Two rubber wheels pull film between them, and a pair of equal gears makes them turn together. Design that gear; one piece serves both shafts.

- Shafts: 8 mm, parallel, 30 mm apart in work. For threading film, one swings away by 2 mm. The teeth must stay engaged, so that nobody has to find the mesh again.
- Along each shaft there are 13 mm between a collar and the wheel's hub, and the gear fills them. The teeth sit at the collar's end.
- Torque: 1 N m, with peaks of 1.8 N m. Speed about 130 rpm, in short steps.
- No lubrication near the film beyond a trace of grease.

Two per machine, 60 a year.

The 2 mm opening chooses the tooth. Teeth of module m overlap by 2m, so module 1 would just lose its mesh. Module 1.5 overlaps by 3 mm and keeps 1 mm. With 20 teeth the pitch diameter is 30 mm, which is the shaft distance.

Strength is no issue. The peak gives 1.8 / 0.015 = 120 N at the teeth, and over a 7 mm face that is 120 / (7 x 1.5 x 0.32) = 36 MPa in the tooth root. Brass C360 bears this easily, gets by with a trace of grease at so low a load, and machines fast.

The gear is turned with a 20 mm hub, bored and reamed to 8 mm, then hobbed. The hub brings it to the full 13 mm, so collar and wheel locate it without a spacer. It also carries an M4 set screw clear of the teeth, where a key can reach it.

CAD program (build123d, mm):

```python
"""Feed gear."""

import math
from build123d import *

RIGHT, LEFT, BACK, FRONT, UP, DOWN = (Vector(v) for v in ((1, 0, 0), (-1, 0, 0), (0, 1, 0), (0, -1, 0), (0, 0, 1), (0, 0, -1)))
CUT = Mode.SUBTRACT


def sin(degrees):
    return math.sin(math.radians(degrees))


def cos(degrees):
    return math.cos(math.radians(degrees))


def tan(degrees):
    return math.tan(math.radians(degrees))


def polar(radius, degrees, centre=(0, 0)):
    return centre[0] + radius * cos(degrees), centre[1] + radius * sin(degrees)


def seat(at, way=UP, across=None):
    """A place whose z axis points along way."""
    return Location(Plane(origin=at, x_dir=across, z_dir=way))


GEAR_X, GEAR_W, GEAR_MODULE, GEAR_TEETH, GEAR_HUB = (3, 16), 7, 1.5, 20, 20  # the teeth stay 1 mm in mesh with the pinch open
SHAFT_D = 8


def boss(d, way, length, spots=((0, 0, 0),), mode=Mode.ADD):
    """Cylinders that stand on the spots and point along way."""
    with Locations(*[seat(at, way) for at in spots]):
        Cylinder(d / 2, length, align=(Align.CENTER, Align.CENTER, Align.MIN), mode=mode)


def holes(d, face, depth, spots):
    """Holes into the side that looks toward face."""
    boss(d, -face, depth, spots, CUT)


def reamed(d, face, depth, spots):
    """Seats of pins, shafts, bushes and bearings."""
    holes(d, face, depth, spots)


def threaded(m, face, depth, spots):
    """Threads that run right through."""
    holes(m, face, depth, spots)


def slab(axis, span, sketch, mode=Mode.ADD):
    """A sketch extruded between two values of an axis; it is drawn in (y, z), (x, z) or (x, y)."""
    plane = {"x": Plane.YZ.offset(min(span)), "y": Plane.XZ.offset(-max(span)), "z": Plane.XY.offset(min(span))}[axis]
    extrude(plane * sketch, amount=abs(span[1] - span[0]), dir=plane.z_dir, mode=mode)


GEAR_BACKLASH = 0.2
GEAR_SET = 10


def gear_outline(teeth):
    """Involute teeth of 20 degrees, with a tooth on +x."""
    pitch = GEAR_MODULE * teeth / 2
    base, root, tip = pitch * cos(20), pitch - 1.25 * GEAR_MODULE, pitch + GEAR_MODULE

    def half(r):
        angle = math.acos(min(base / r, 1))
        return math.degrees((math.pi / 2 - GEAR_BACKLASH / GEAR_MODULE) / teeth + tan(20) - math.radians(20) - math.tan(angle) + angle)

    with BuildSketch() as sketch:
        with BuildLine():
            for k in range(teeth):
                at, step = 360 * k / teeth, 360 / teeth
                for side in (-1, 1):
                    ThreePointArc(*[polar(r, at + side * half(r)) for r in (base, pitch, tip)])
                    Line(polar(root, at + side * (half(base) + 0.5)), polar(base, at + side * half(base)))
                Line(polar(tip, at - half(tip)), polar(tip, at + half(tip)))
                Line(polar(root, at + half(base) + 0.5), polar(root, at + step - half(base) - 0.5))
        make_face()
    return sketch.sketch


with BuildPart() as part:
    slab("z", (0, GEAR_W), gear_outline(GEAR_TEETH))
    boss(GEAR_HUB, UP, GEAR_X[1] - GEAR_X[0])
    reamed(SHAFT_D, DOWN, GEAR_X[1], [(0, 0, 0)])
    threaded(4, RIGHT, GEAR_HUB / 2, [(GEAR_HUB / 2, 0, GEAR_SET)])

result = part.part
```
